Design the gear housing for a robot's elbow: 20 N m, 30 at peak, outdoors, greased inside, 40 a year. Datum: the wheel's centre, z along the joint towards the forearm, x towards the motor.

- Wheel: 46 mm outside, 12 wide, hub to z = ±8.
- Inner joint bearing: 37 x 7 mm, from z = -15 to -8, with a 0.5 mm shim behind.
- Outer bearing: in a cover with a 46.9 mm pilot, seated at z = 24, four M2.5 screws on a 54.5 mm circle.
- Worm: axis at y = 30, 21 mm over its thread. Its 24 mm bearings reach from x = -25 to the motor mount.
- Motor mount: 50 mm across, seated at x = 37, M4 screws at (y, z) = (10.3, 0) and (46.3, ±11).
- Slip ring: seated at z = -21.5, two M2.5 screws on a 42 mm circle. Four 2 mm leads run from it to the motor's side.
- Wire holes in the motor mount: 6 mm, at (y, z) = (14.8, -12) for these leads and (14.8, 12) for the 2 mm lead of the encoder, which sits in the cover.
- End cap: over the slip ring, 62 mm across with a 46.96 mm pilot, seated at z = -28, four M2.5 screws on a 54.5 mm circle.

The forearm turns beyond z = 28.

Gear contact depends on the 30 mm between the two axes, so one block of 6061-T6 holds both. It is milled from three sides, with the seats bored.

From the forearm's side a 47 mm pocket takes the wheel and the cover's pilot. The 37.02 mm bearing seat lies at its bottom, so pilot and seat are bored in line in one set-up. The drum round them is 62 mm, with a 7.5 mm wall that has room for the cover's threads.

From the motor's side one 24.02 mm bore takes the worm and its bearings, which slide in. A band 32 mm wide swells out over it and leaves 4 mm of metal on each flat side. The peak tooth force is 30 N m / 21 mm = 1.4 kN.

The third side has a shallow recess for the slip ring and the end cap's pilot. A notch and a 9 mm well lead the wires from there to a 6 mm hole in the motor's face. A second 6 mm hole runs from that face into the wheel's pocket, for the encoder's lead.

CAD program (CadQuery, mm):

```python
"""Elbow housing."""

import math
import cadquery as cq

UP = (0, 0, 1)
DOWN = (0, 0, -1)
RIGHT = (1, 0, 0)
SEAT_SLIP = 0.02
LEAD_IN = 0.5  # chamfer at the mouth of a seat
PITCH = {2.5: 0.45, 3: 0.5, 4: 0.7, 5: 0.8, 6: 1, 12: 1.75}
SHIM_T = 0.5
WORM_M = 1.5
WORM_D = 18
SMALL_TEETH = 28
ELBOW_D = 62
DRUM_OUT, DRUM_IN, BAND_W, MOTOR_FACE = -28, 24, 32, 37
WHEEL_HUB_L = 16
STACK_OUTSIDE, STACK_WIDTH, STACK_FLOOR = 37, 7, -21.5
STACK_LOW = -WHEEL_HUB_L / 2 - STACK_WIDTH
WORM_SEAT = 24 + SEAT_SLIP
SLIP_RING_PCD = 42
MOUNT_PCD = 39.4
WIRE_WAY = (15.2, 12)
WIRE_WAY_D = 6


def polar(r, angle):
    return (r * math.cos(math.radians(angle)), r * math.sin(math.radians(angle)))


def ring(pcd, count, z, start=0):
    """The points of a bolt circle."""
    return [(*polar(pcd / 2, start + 360 * k / count), z) for k in range(count)]


def drill(body, points, way, d, depth):
    """Holes into the face that looks along way."""
    for p in points:
        body = body.cut(cq.Workplane(cq.Plane(origin=p, normal=way)).circle(d / 2).extrude(-depth))
    return body


def cone(body, points, way, mouth, d):
    for p in points:
        body = body.cut(cq.Workplane(obj=cq.Solid.makeCone(mouth / 2, d / 2, (mouth - d) / 2, cq.Vector(*p), cq.Vector(*way) * -1)))
    return body


def seat(body, points, way, d, depth):
    body = drill(body, points, way, d, depth)
    return cone(body, points, way, d + 2 * LEAD_IN, d)


def tap(body, points, way, size, depth):
    """Blind tapped holes; the core runs three pitches deeper."""
    body = drill(body, points, way, size, depth)
    return drill(body, points, way, size - PITCH[size], depth + 3 * PITCH[size])


def wrap(z, *circles):
    """The outline, at height z, of a band laid anticlockwise round circles (x, y, radius)."""
    normals = []
    for (x, y, r), (u, v, s) in zip(circles, circles[1:] + circles[:1]):
        normals.append(math.atan2(v - y, u - x) - math.acos((r - s) / math.hypot(u - x, v - y)))
    rim = lambda c, t: (c[0] + c[2] * math.cos(t), c[1] + c[2] * math.sin(t))
    path = cq.Workplane("XY", origin=(0, 0, z)).moveTo(*rim(circles[0], normals[-1]))
    for k, circle in enumerate(circles):
        start, end = normals[k - 1], normals[k]
        path = path.threePointArc(rim(circle, start + (end - start) % math.tau / 2), rim(circle, end))
        path = path.lineTo(*rim(circles[(k + 1) % len(circles)], end))
    return path.close()


def worm_centre(teeth):
    return (WORM_M * teeth + WORM_D) / 2


def wheel_room(teeth):
    return WORM_M * (teeth + 2) + 2


def cover_pcd(drum):
    return drum - 7.5


WORM_BEARINGS = (-25, MOTOR_FACE - 4)
MOUNT_SCREWS = [polar(MOUNT_PCD / 2, angle) for angle in (0, 146, 214)]
WELL_D, NOTCH_W = 9, 9.5


def wire_well(teeth, hand):
    """Where the harness turns from the motor's side to the slip ring: its place, and its angle about the joint."""
    y, reach = hand * (worm_centre(teeth) - WIRE_WAY[0]), STACK_OUTSIDE / 2 + 6
    return math.sqrt(reach**2 - y**2), y, math.degrees(math.asin(y / reach))


def slip_ring_screws(teeth, hand, z):
    return ring(SLIP_RING_PCD, 2, z, wire_well(teeth, hand)[2] + 90)


def gear_case(body, drum, teeth, hand, low, room):
    """Hollows a housing for wheel, worm, bearings and slip ring; hand is the side of y on which the worm lies. All outer rings slide into it."""
    y, (well_x, well_y, _) = hand * worm_centre(teeth), wire_well(teeth, hand)
    body = seat(body, [(0, 0, DRUM_IN)], UP, wheel_room(teeth), DRUM_IN + WHEEL_HUB_L / 2)
    body = seat(body, [(0, 0, -WHEEL_HUB_L / 2)], UP, STACK_OUTSIDE + SEAT_SLIP, STACK_WIDTH + SHIM_T)
    body = drill(body, [(0, 0, 0)], UP, 34.5, -low)
    body = tap(body, ring(cover_pcd(drum), 4, DRUM_IN), UP, 2.5, 6)
    body = seat(body, [(MOTOR_FACE, y, 0)], RIGHT, WORM_SEAT, MOTOR_FACE - WORM_BEARINGS[0])
    body = drill(body, [(MOTOR_FACE, y, 0)], RIGHT, 20, MOTOR_FACE - WORM_BEARINGS[0] + 1)
    fixings = [(MOTOR_FACE, y - hand * u, v) for u, v in MOUNT_SCREWS]
    body = drill(body, fixings[:1], RIGHT, 4, 20)
    body = tap(body, fixings[1:], RIGHT, 4, 9)
    body = drill(body, [(MOTOR_FACE, well_y, WIRE_WAY[1])], RIGHT, WIRE_WAY_D, 24)
    body = seat(body, [(0, 0, low)], DOWN, room, STACK_FLOOR - low)
    body = tap(body, slip_ring_screws(teeth, hand, STACK_FLOOR), DOWN, 2.5, 4.8)
    body = body.cut(wrap(low, (0, 0, NOTCH_W / 2), (well_x, well_y, NOTCH_W / 2)).extrude(STACK_LOW - 2 - low))
    body = drill(body, [(well_x, well_y, low)], DOWN, WELL_D, 2.5 - WIRE_WAY[1] - low)
    return drill(body, [(MOTOR_FACE, well_y, -WIRE_WAY[1])], RIGHT, WIRE_WAY_D, MOTOR_FACE - well_x)


drum = ELBOW_D
teeth = SMALL_TEETH
hand = 1

a = worm_centre(teeth)
band = [(MOTOR_FACE - 4, a - 24, 4), (MOTOR_FACE - 4, a + 17, 4), (-22, a - 1, 16), (0, 0, drum / 2 + 1)]
housing = wrap(-BAND_W / 2, *band).extrude(BAND_W)
housing = housing.union(cq.Workplane("XY", origin=(0, 0, DRUM_OUT)).circle(drum / 2).extrude(DRUM_IN - DRUM_OUT))
housing = gear_case(housing, drum, teeth, hand, DRUM_OUT, wheel_room(teeth))
housing = tap(housing, ring(cover_pcd(drum), 4, DRUM_OUT), DOWN, 2.5, 6)

result = housing
```
